This is the body of a wrist joint in a collaborative robot arm, 300 a year, exposed to coolant mist and loaded with up to 54 N m. Depths run along the joint's axis from the output face: a reducer of 79 mm with an 8 mm flange and six M3 on a 71 mm circle ends at 28, with a 6.5 mm bearing plate behind it; a stator of 60 mm lies from 37.5 to 55.5, a 26 × 5 mm bearing starts at 58.5, and a 65 mm brake with three M3 on a 48 mm circle sits at 65.5. A side neck at depth 50, its face 58 mm from the axis, takes a 79.9 mm spigot 9 mm deep with six radial M3; the motor's 12 × 5.2 mm plug and 3 mm cores pass to the open back, whose cover plane starts 82 deep opposite the neck and tilts 19° deeper toward it, with M2.5 threads 41 mm from the axis opposite the neck and 6 mm toward it, 39.5 mm to either side.

Reducer, motor and bearing must share one axis, so one piece holds all three. I cast it in A356 in sand, on one core, which suits 300 a year and a hollow body.

The seats step down from the output face: 79, 60 and 26 mm. One chucking bores them all, and no second clamping can shift the bearing against the reducer.

Outside is a drum of 94 mm with 4 mm walls. Inside, a 69 mm sleeve carries stator and bearing; a ring 12 mm thick under the reducer's shoulder ties it to the drum and takes the reducer's screws. Between sleeve and drum 8.5 mm stays free for the 3 mm cores. A slot of 18 × 7 mm through the sleeve lets the motor's plug out toward the neck. Between its round ends it is 15.7 mm long at the plug's height of 5.2 mm, and a square-cornered plug needs 12; a slot of 13.5 × 6.35 mm would give only 10.8 mm. The slot's top lies just 4 mm above the floor that holds the bearing, so the plug must tip nose down to pass. That leaves 5.6 mm of height at its corners, where a slot of 16 × 6.35 mm would leave 5.0 mm and jam it.

At 54 N m the neck's worst screw sees 2·54/(6·0.04) = 450 N, about 90 MPa in an M3.

The model, in CadQuery:

```python
"""Small housing."""

import math
import cadquery as cq

PITCH = {2.5: 0.45, 3: 0.5}
CLEARANCE = {3: 3.4}
BEARING_PLAY = 0.02
LEAD_IN = 0.5
SUNK = 0.4  # countersunk heads lie this far under the surface

# The socket that takes a spigot; radial screws hold the two together, under a rubber band.
mouth_r, mouth_seat, mouth_bore, mouth_depth = 45.5, 44.5, 40, 9
mouth_m, mouth_count = 3, 6
MOUTH_SHOULDER = 4

# A drum about z with its output at +front and a rounded end at -back; a neck leaves it along +x.
skin_r, front, back = 47, 50, 76
corner, rim, reach, blend, wall = 28, 32, 58, 10, 4
lugs = ((-41, 0), (6, 39.5), (6, -39.5))

CAP_SLANT = 19
CROWN = 6
CAP_GAP = 1
LUG_D, LUG_DEPTH, CAP_M, CAP_SEAT, CAP_SCREW = 10, 11, 2.5, 2.5, 8

# What the joint hides, along its axis from the output face inward.
gear_d, gear_len, gear_flange = 79, 28, 8
gear_pcd, gear_m, gear_screw, gear_count = 71, 3, 20, 6
shoulder_t = 12
stator_d, stator_len = 60, 18
bearing_d, bearing_width, bearing_outer = 26, 5, 23  # 6803
brake_d = 65

PLATE_LIP = 1.5
WEB_LIP = 2
END_TURNS = 3
PAD_H = 1.5
BRAKE_M = 3
BRAKE_PCD = 48
BRAKE_TURN = 50
LEAD_SLOT, LEAD_SLOT_IN = (18, 7), 8  # from the stator's rear end turns toward the neck; the motor's plug, 12 x 5.2, tips nose down and passes between its round ends
BOARD_D = 66

z_gear = front - gear_len
plate_t = bearing_width + PLATE_LIP
z_shoulder = z_gear - plate_t
z_stator = z_shoulder - END_TURNS - stator_len
z_web = z_stator - END_TURNS
z_pad = z_web - bearing_width - WEB_LIP
z_slot = z_stator + 1 - LEAD_SLOT[1] / 2
sleeve_r = stator_d / 2 + wall + 0.5
window_r = max(brake_d, BOARD_D) / 2 + 1.5  # brake and board come in along the axis


def tap_drill(m):
    return round(m - PITCH[m] + 0.001, 2 if m < 3 else 1)


def turn(profile):
    """Revolves an (r, z) profile about the z axis."""
    return cq.Workplane("XZ").polyline(profile).close().revolve(360, (0, 0), (0, 1))


def tapped(m, depth):
    """A blind hole down from the origin: the thread plain at its major diameter, then down to the drill's point."""
    core, deep, lead = tap_drill(m) / 2, depth + 3 * PITCH[m], 0.6
    return turn([(0, lead), (m / 2, lead), (m / 2, -depth), (core, -depth), (core, -deep), (0, -deep - 0.6 * core)]).val()


def drum(wall=0):
    """The outer body, its two open ends left long; with a wall, the room inside it."""
    r, end, round_r, extra = skin_r - wall, back - wall, corner - wall, 30
    crown_r = (r**2 + CROWN**2) / (2 * CROWN)
    z_crown = crown_r - end
    drop = math.sqrt((crown_r - round_r) ** 2 - (r - round_r) ** 2)
    scale = crown_r / (crown_r - round_r)
    body = (
        cq.Workplane(cq.Plane(origin=(0, 0, 0), xDir=(-1, 0, 0), normal=(0, 1, 0)))
        .moveTo(0, front + extra)
        .lineTo(r, front + extra)
        .lineTo(r, z_crown - drop)
        .tangentArcPoint((scale * (r - round_r), z_crown - scale * drop), relative=False)
        .tangentArcPoint((0, -end), relative=False)
        .close()
        .revolve(360, (0, 0), (0, 1))
        .union(cq.Workplane("YZ").circle(mouth_r - wall).extrude(reach + extra))
    )
    return body if wall else body.edges("not(%LINE or %CIRCLE)").fillet(blend)


# The slanted face that the cap sits on, with z pointing out of the housing.
slant = math.radians(CAP_SLANT)
rim_plane = cq.Plane(
    origin=(-skin_r, 0, -rim),
    xDir=(math.cos(slant), 0, -math.sin(slant)),
    normal=(-math.sin(slant), 0, -math.cos(slant)),
)
lug_places = [((x + skin_r) / math.cos(slant), y) for x, y in lugs]

# The metal round the axis: the gear's seat, the stator's sleeve, the web and the brake's pad.
z_ring, z_back = z_shoulder - shoulder_t, z_pad + PAD_H
sleeve = turn([
    (0, front + 40), (skin_r - 1, front + 40), (skin_r - 1, z_ring),
    (sleeve_r + 2, z_ring), (sleeve_r, z_ring - 2),
    (sleeve_r, z_back + 1), (sleeve_r - 1, z_back),
    (brake_d / 2, z_back), (brake_d / 2, z_pad), (0, z_pad),
])

# The inside of the housing, less the lugs of the cap's screws and the ring behind the mouth.
room = (
    drum(wall)
    .cut(cq.Workplane(rim_plane).workplane(offset=-LUG_DEPTH).pushPoints(lug_places).circle(LUG_D / 2).extrude(LUG_DEPTH + 40))
    .cut(
        cq.Workplane("YZ", origin=(reach - mouth_depth - MOUTH_SHOULDER, 0, 0))
        .circle(mouth_r)
        .circle(mouth_bore - MOUTH_SHOULDER)
        .extrude(mouth_depth + MOUTH_SHOULDER + 40)
    )
    .union(cq.Workplane("XY", origin=(0, 0, -back - 5)).circle(window_r).extrude(z_pad - 1 + back + 5))
    .cut(sleeve)
)

part = (
    drum()
    .cut(room)
    .cut(cq.Workplane(rim_plane).rect(400, 400).extrude(100))
    .cut(cq.Workplane("XY", origin=(0, 0, front)).rect(400, 400).extrude(100))
)

# The mouth's face, the band's seat outside it and the spigot's bore inside.
outside, x_seat = 150, reach - mouth_depth
part = part.cut(
    cq.Workplane("XY")
    .polyline([
        (reach + 60, 0), (reach + 60, outside), (x_seat, outside), (x_seat, mouth_seat), (reach, mouth_seat),
        (reach, mouth_bore + LEAD_IN), (reach - LEAD_IN, mouth_bore), (x_seat, mouth_bore), (x_seat, 0),
    ])
    .close()
    .revolve(360, (0, 0), (1, 0))
)

# The bores of gear, stator and rear bearing, from the output face inward.
gear, stator = gear_d / 2, stator_d / 2
relief, z_seat = skin_r - wall - 1, z_gear + gear_flange
race = (bearing_d + BEARING_PLAY) / 2
part = part.cut(turn([
    (0, front), (relief + LEAD_IN, front), (relief, front - LEAD_IN), (relief, z_seat + relief - gear), (gear, z_seat),
    (gear, z_shoulder), (stator + LEAD_IN, z_shoulder), (stator, z_shoulder - LEAD_IN),
    (stator, z_stator), (stator - 3, z_stator), (stator - 3, z_web),
    (race + LEAD_IN, z_web), (race, z_web - LEAD_IN), (race, z_web - bearing_width),
    (bearing_outer / 2, z_web - bearing_width), (bearing_outer / 2, z_pad), (0, z_pad),
]))

x_slot = stator - LEAD_SLOT_IN
part = part.cut(cq.Workplane("YZ", origin=(x_slot, 0, z_slot)).slot2D(*LEAD_SLOT).extrude(sleeve_r + 1 - x_slot))

# mouth holes
r, sink, lead = CLEARANCE[mouth_m] / 2, 2.24 * mouth_m + 2 * SUNK, 0.6
mouth_hole = turn([
    (0, mouth_seat + lead), (sink / 2, mouth_seat + lead), (sink / 2, mouth_seat),
    (r, mouth_seat - sink / 2 + r), (r, mouth_bore - lead), (0, mouth_bore - lead),
]).translate((reach - mouth_depth / 2 + SUNK, 0, 0))
for k in range(mouth_count):
    part = part.cut(mouth_hole.rotate((0, 0, 0), (1, 0, 0), 360 * (k + 0.5) / mouth_count))

# lug holes
lug_hole = tapped(CAP_M, CAP_SCREW - CAP_SEAT - CAP_GAP + 1.2)
part = part.cut(cq.Workplane(rim_plane).pushPoints(lug_places).eachpoint(lambda loc: lug_hole.moved(loc), True))

# gear holes
gear_hole = tapped(gear_m, gear_screw - gear_flange - plate_t + 2 * PITCH[gear_m])
part = part.cut(
    cq.Workplane("XY", origin=(0, 0, z_shoulder))
    .polarArray(gear_pcd / 2, 180 / gear_count, 360, gear_count)
    .eachpoint(lambda loc: gear_hole.moved(loc), True)
)

# web holes
part = part.cut(
    cq.Workplane("XY", origin=(0, 0, z_pad - lead))
    .polarArray(BRAKE_PCD / 2, BRAKE_TURN, 360, 3)
    .circle(BRAKE_M / 2)
    .extrude(z_web - z_pad + 2 * lead)
)

result = part
```
